This pin joins the two handles of a hand-held wire stripper and is the pivot on which they turn through 22°. Measured from the plane where the handles' flat eyes touch, the front eye is 3 mm thick with a 6.1 mm hole and must turn freely; the rear eye is 3 mm thick with a 5.1 mm hole and must stay fast to the pin. Both eyes are hardened steel of 7.1 mm radius, and there is 3 mm of room behind the rear one. A 300 N grip, 90 mm below the pivot, on something hard in the cutter 11.3 mm below it loads the pin across its axis with 300 × (90 / 11.3 − 1) = 2,100 N. The tool lives in vans and workshops, and 200,000 pins are needed a year.

One eye must turn and the other must not, so the pin is a shouldered rivet. The 6 mm shoulder is 3.2 mm long, which leaves the 3 mm front eye 0.2 mm of end play however hard the tail is set. The 5 mm tail passes the rear eye and is upset into a 7.5 mm head, 1.6 mm high, inside the 3 mm of room.

The tail sees 2,100 / 19.6 = 107 MPa of shear, and bears on the rear eye with 2,100 / (5 × 3) = 140 MPa. Cold-heading steel C10C carries that and is soft enough to upset. The tail can be solid, because it is set against hardened steel.

The front head is 10.5 mm across and 2 mm high, so it guides the turning eye on a ring 2.2 mm wide. The rivet is cold-headed, which suits 200,000 a year, and nickel-plated against rust.

CAD program (CadQuery, mm):

```python
"""Main rivet."""

import cadquery as cq

END_PLAY = 0.2
LEVER_T = 3
MAIN_RIVET = (10.5, 2, 6, LEVER_T + END_PLAY, 5, LEVER_T, 7.5, 1.6)


def set_tail(d, length, head_d, head_h):
    """A rivet's tail below its shoulder at z = 0, as set."""
    return (
        cq.Workplane("XY")
        .circle(d / 2)
        .extrude(-length)
        .faces("<Z")
        .workplane()
        .circle(head_d / 2)
        .extrude(head_h)
        .faces("<Z")
        .edges()
        .fillet(head_h / 2)
    )


def rivet_top(head_d, head_h, d, length):
    return (
        cq.Workplane("XY")
        .circle(d / 2)
        .extrude(length)
        .faces(">Z")
        .workplane()
        .circle(head_d / 2)
        .extrude(head_h)
        .faces(">Z")
        .edges()
        .fillet(head_h / 4)
    )


result = rivet_top(*MAIN_RIVET[:4]).union(set_tail(*MAIN_RIVET[4:]))
```
